This is the removable nose of a camera drone, 60 a year. Measure x forward from the body seam and z up from the body's base line. At the seam the body is 124 mm wide, from z = 19 to 142. A frame spigot, 1.59 mm under the body's outer face, reaches 7 mm into the nose, and its tongues have M3 inserts, square to the skin, whose axes cross the outer face at x = 33.6, y = ±30 on top and x = 11.7, y = ±36 below. The gimbal sweeps about 34 mm round x = 67, z = 52, below electronics 70 mm wide that reach x = 64, z = 115. At x = 104, z = 52 sits a window bezel with a 32.8 mm spigot, looking 12° down. A 36 × 34 × 2 mm pane, corners 8 mm, is centred at x = 75, z = 15 and faces down, tipped 20° forward. A 6 mm pitot tube points ahead at z = 86. Crews pull the nose off in the field, and it must keep out rain.

The shape is a double-curved shell with three openings at three angles, and only 60 are needed a year. Sintered PA12 makes it in one piece without a mould, and it survives knocks. Paint seals the surface, but not the seam: the spigot has 0.19 mm of play all round, and rain would creep in there and past the screws. So each time the nose goes on, the crew coats the spigot's 7 mm and the undersides of the four screw heads with silicone grease. If the nose sits hard to one side, the gap opposite is 2 × 0.19 = 0.38 mm, so a coat of 0.5 mm fills it everywhere. The spigot is about 440 mm round, which takes 440 × 7 × 0.5 = 1540 mm³, or 1.5 ml. What squeezes out at the seam is wiped off, and kept away from the windows. The crew carries a tube of grease, and wipes off the old coat with its grit before laying a new one; a nose put on dry lets rain in.

The wall is 1.4 mm, so it slides over the spigot and leaves the gimbal its room. The front, where the bezel is bonded in a 33 mm hole, is 3.5 mm thick.

The chin is cut flat for the pane. A pocket 2 mm deep sets the pane flush, on a ledge about 2.5 mm wide round a 31 × 29 mm opening, which gives the adhesive a continuous seat. The pitot tube gets a 6.2 mm bore through a thickened boss, so it is held straight.

Four 3.4 mm holes match the inserts. With the screws out, a smooth painted nose is hard to grip, so a groove 42 mm long and 2.5 mm deep crosses the back for the fingertips.

The model, in FreeCAD:

```python
"""Nose. It slides on to the nose frame's spigot, and is drawn off by the groove in its back.
Silicone grease on the spigot and under the screw heads keeps out rain.

Here x runs aft, and the body seam is at x = -1172; z is up from the body's base line.
"""

import math
import FreeCAD as App
import Part
from FreeCAD import Vector

PORT, STARBOARD = -1, 1
SIDES = (PORT, STARBOARD)
CLEAR = {2.2: 2.5, 2.5: 2.9, 3: 3.4, 4: 4.5, 5: 5.5, 6: 6.6, 8: 9}  # ISO 273 medium
HULL = [(-1276, 21, 24, 96, 14, 11, 12), (-1272, 26, 18, 103, 17, 12, 12), (-1262, 32, 12, 110, 19, 13, 11), (-1238, 42, 8, 120, 20, 14, 8),
        (-1205, 55, 12, 131, 22, 14, 3), (-1172, 62, 19, 142, 24, 15, 0), (-1120, 65, 30, 156, 25, 15, 0), (-1040, 65, 48, 175, 26, 15, 0),
        (-950, 65, 68, 190, 26, 15, 0), (-880, 65, 79, 196, 24, 15, 0), (-835, 65, 77, 198, 22, 15, 0), (-808, 65, 64, 198, 22, 18, 0),
        (-786, 65, 40, 197, 22, 22, 0), (-762, 65, 18, 196, 22, 24, 0), (-730, 65, 10, 193, 22, 24, 0), (-640, 65, 10, 183, 22, 24, 0),
        (-565, 62, 10, 169, 22, 23, 0), (-460, 56, 20, 149, 22, 21, 0), (-370, 50, 29, 134, 21, 19, 0), (-270, 43, 38, 121, 19, 17, 0),
        (-130, 33, 45, 109, 16, 14, 0), (0, 23, 50, 99, 13, 12, 0), (22, 18, 54, 94, 11, 11, 0)]
HULL_WALL = 1.4
PRINT_WALL = 1.2
HULL_CROWN = 3  # draft of back and keel, degrees
NOSE_TIP = HULL[0][0]
NOSE_SEAM = -1172
CAMERA_Z = 52
BEZEL_D = 35
CHIN = (-1247, 15)
CHIN_SLOPE = 20
CHIN_PANE = (36, 34)
CHIN_CORNER = 8
PANE_THICK = 2
PITOT_Z = 86
PITOT_D = 6
PITOT_REACH = 12
NOSE_SCREWS = [(-1202, 30, 1), (-1184, 36, -1)]  # x of the section before it leans, y, on the back (1) or the keel (-1)
NOSE_GRIP_X, NOSE_GRIP = -1187, (6, 42, 2.5)
X, Y, Z = Vector(1, 0, 0), Vector(0, 1, 0), Vector(0, 0, 1)
ORIGIN = Vector(0, 0, 0)


def sin(degrees):
    return math.sin(math.radians(degrees))


def cos(degrees):
    return math.cos(math.radians(degrees))


def tan(degrees):
    return math.tan(math.radians(degrees))


def block(xs, ys, zs, at):
    """A box between two x, two y and two z."""
    box = Part.makeBox(xs[1] - xs[0], ys[1] - ys[0], zs[1] - zs[0], Vector(xs[0], ys[0], zs[0]))
    return box.transformed(at.toMatrix())


def rod(start, way, d, length, at):
    """A cylinder from start along way."""
    return Part.makeCylinder(d / 2, length, start, way).transformed(at.toMatrix())


def facing(point, way):
    """The place whose z points along way."""
    return App.Placement(point, App.Rotation(Z, way))


def slab(length, width, corner, zs, at):
    """A rounded rectangle about the origin, between two z."""
    box = Part.makeBox(length, width, zs[1] - zs[0], Vector(-length / 2, -width / 2, zs[0]))
    middle = (zs[0] + zs[1]) / 2
    upright = [e for e in box.Edges if abs(e.CenterOfMass.z - middle) < 1e-6]
    return box.makeFillet(corner, upright).transformed(at.toMatrix())


def hull_slope(rows, k, c):
    """The slope of column c at row k, such that the curve through the rows never overshoots them."""
    p, q = ((b[c] - a[c]) / (b[0] - a[0]) for a, b in (rows[i:i + 2] for i in (max(k - 1, 0), min(k, len(rows) - 2))))
    return 2 * p * q / (p + q) if p * q > 0 else 0


def hull_rows(inset):
    """The body's rows, moved in by inset."""
    def moved(k, c, way):
        return HULL[k][c] + way * inset * math.hypot(1, hull_slope(HULL, k, c))
    return [(r[0], moved(k, 1, -1), moved(k, 2, 1), moved(k, 3, -1), max(r[4] - inset, 2), max(r[5] - inset, 2), r[6]) for k, r in enumerate(HULL)]


def hull_row(x, inset=0.0):
    """The row at x."""
    rows = hull_rows(inset)
    k = min(max(sum(r[0] <= x for r in rows) - 1, 0), len(rows) - 2)
    a, b = rows[k:k + 2]
    h = b[0] - a[0]
    t = (x - a[0]) / h
    return [(1 + 2 * t) * (1 - t) ** 2 * a[c] + t * (1 - t) ** 2 * h * hull_slope(rows, k, c) + t * t * (3 - 2 * t) * b[c] + t * t * (t - 1) * h * hull_slope(rows, k + 1, c) for c in range(7)]


def hull_section(row, side=STARBOARD):
    """Half a section from the back round to the keel: the poles of three straights and two corner arcs."""
    x, half, keel, back, upper, lower, lean = row

    def quarter(z, r, up):
        edge, reach = z - up * half * tan(HULL_CROWN), r * tan(45 - HULL_CROWN / 2)
        poles = [(0, z), (half - reach * cos(HULL_CROWN), edge + up * reach * sin(HULL_CROWN)), (half, edge), (half, edge - up * reach)]
        return [Vector(x - (z - CAMERA_Z) * tan(lean), side * y, z) for y, z in poles]

    p = quarter(back, upper, 1) + quarter(keel, lower, -1)[::-1]
    return [p[0:2], p[1:4], p[3:5], p[4:7], p[6:8]]


def bezier_edge(poles, weights):
    curve = Part.BezierCurve()
    curve.setPoles(poles)
    for i, weight in enumerate(weights, 1):
        curve.setWeight(i, weight)
    return curve.toShape()


def bezier_face(rows, weights):
    surface = Part.BezierSurface()
    surface.increase(len(rows) - 1, len(weights) - 1)
    for i, poles in enumerate(rows, 1):
        for j, (pole, weight) in enumerate(zip(poles, weights), 1):
            surface.setPole(i, j, pole, weight)
    return surface.toShape()


def hull_loft(x0, x1, section):
    """A smooth solid from x0 to x1 through section(row), where row(inset) gives the body's row; one cubic span from row to row."""
    def weights(poles):
        return [1, cos(45 - HULL_CROWN / 2), 1] if len(poles) == 3 else [1, 1]

    def guide(a, b, k):
        def row(inset):
            at = [hull_row(a + (b - a) * i / 3, inset) for i in range(4)]
            share = [(6, 0, 0, 0), (-5, 18, -9, 2), (2, -9, 18, -5), (0, 0, 0, 6)][k]
            return [sum(w * v for w, v in zip(share, column)) / 6 for column in zip(*at)]
        return section(row)

    cuts = [x0, *(r[0] for r in HULL if x0 < r[0] < x1), x1]
    spans = [[guide(a, b, k) for k in range(4)] for a, b in zip(cuts, cuts[1:])]
    faces = [bezier_face(strip, weights(strip[0])) for span in spans for strip in zip(*span)]
    for end in (spans[0][0], spans[-1][-1]):
        # down the starboard side and back up the port side
        loop = end[:5] + [poles[::-1] for poles in reversed(end[5:])]
        faces.append(Part.Face(Part.Wire([bezier_edge(poles, weights(poles)) for poles in loop])))
    return Part.makeSolid(Part.Shell(faces))


def hull(x0, x1, inset=0.0):
    """The body as a solid from x0 to x1, inset under its outer face."""
    return hull_loft(x0, x1, lambda row: hull_section(row(inset)) + hull_section(row(inset), PORT))


FLIP = App.Rotation(X, 180)


def on_back(x):
    ahead, here, behind = (hull_row(x + k)[3] for k in (-1, 0, 1))
    return facing(Vector(x, 0, here), Vector((ahead - behind) / 2, 0, 1))


def on_crown(x, y, up):
    """On the body's back (1) or keel (-1), beside the middle line; z points outward."""
    def spot(x, y):
        row = hull_row(x)
        z = row[3 if up > 0 else 2] - up * abs(y) * tan(HULL_CROWN)
        return Vector(x - (z - CAMERA_Z) * tan(row[6]), y, z)
    aft, across = spot(x + 1, y) - spot(x - 1, y), spot(x, y + 1) - spot(x, y - 1)
    return facing(spot(x, y), aft.cross(across) * up)


NOSE_SEATS = [on_crown(x, side * y, up) for x, y, up in NOSE_SCREWS for side in SIDES]
NOSE_FACE = facing(Vector(NOSE_TIP, 0, CAMERA_Z), Vector(-cos(HULL[0][6]), 0, -sin(HULL[0][6])))
CHIN_FACE = App.Placement(Vector(CHIN[0], 0, CHIN[1]), App.Rotation(Y, CHIN_SLOPE) * FLIP)
PITOT_AT = facing(Vector(NOSE_TIP - (PITOT_Z - CAMERA_Z) * tan(HULL[0][6]) - PITOT_REACH, 0, PITOT_Z), X)

grip, (length, width, depth) = on_back(NOSE_GRIP_X), NOSE_GRIP

room = hull(NOSE_TIP + 3.5, NOSE_SEAM + 1, HULL_WALL)
room = room.cut(block((-40, 40), (-60, 60), (-PANE_THICK - PRINT_WALL, 20), CHIN_FACE))
room = room.cut(rod(Z * PITOT_REACH, Z, PITOT_D + 4, 12, PITOT_AT))
room = room.cut(slab(length + 2 * HULL_WALL, width + 2 * HULL_WALL, 4, (-depth - HULL_WALL, 2), grip))

nose = hull(NOSE_TIP, NOSE_SEAM)
nose = nose.cut(block((-40, 40), (-60, 60), (0, 20), CHIN_FACE))
nose = nose.cut(room)
nose = nose.cut(slab(length, width, 2.6, (-depth, 2), grip))
nose = nose.cut(rod(Z, Z * -1, BEZEL_D - 2, 6, NOSE_FACE))
nose = nose.cut(slab(CHIN_PANE[0] + 0.3, CHIN_PANE[1] + 0.3, CHIN_CORNER + 0.15, (-PANE_THICK, 1), CHIN_FACE))
nose = nose.cut(slab(CHIN_PANE[0] - 5, CHIN_PANE[1] - 5, CHIN_CORNER - 2.5, (-5, 0), CHIN_FACE))
nose = nose.cut(rod(ORIGIN, Z, PITOT_D + 0.2, 30, PITOT_AT))
for seat in NOSE_SEATS:
    nose = nose.cut(rod(Z * 0.5, Z * -1, CLEAR[3], 2.5, seat))

result = nose
Part.show(result)
```
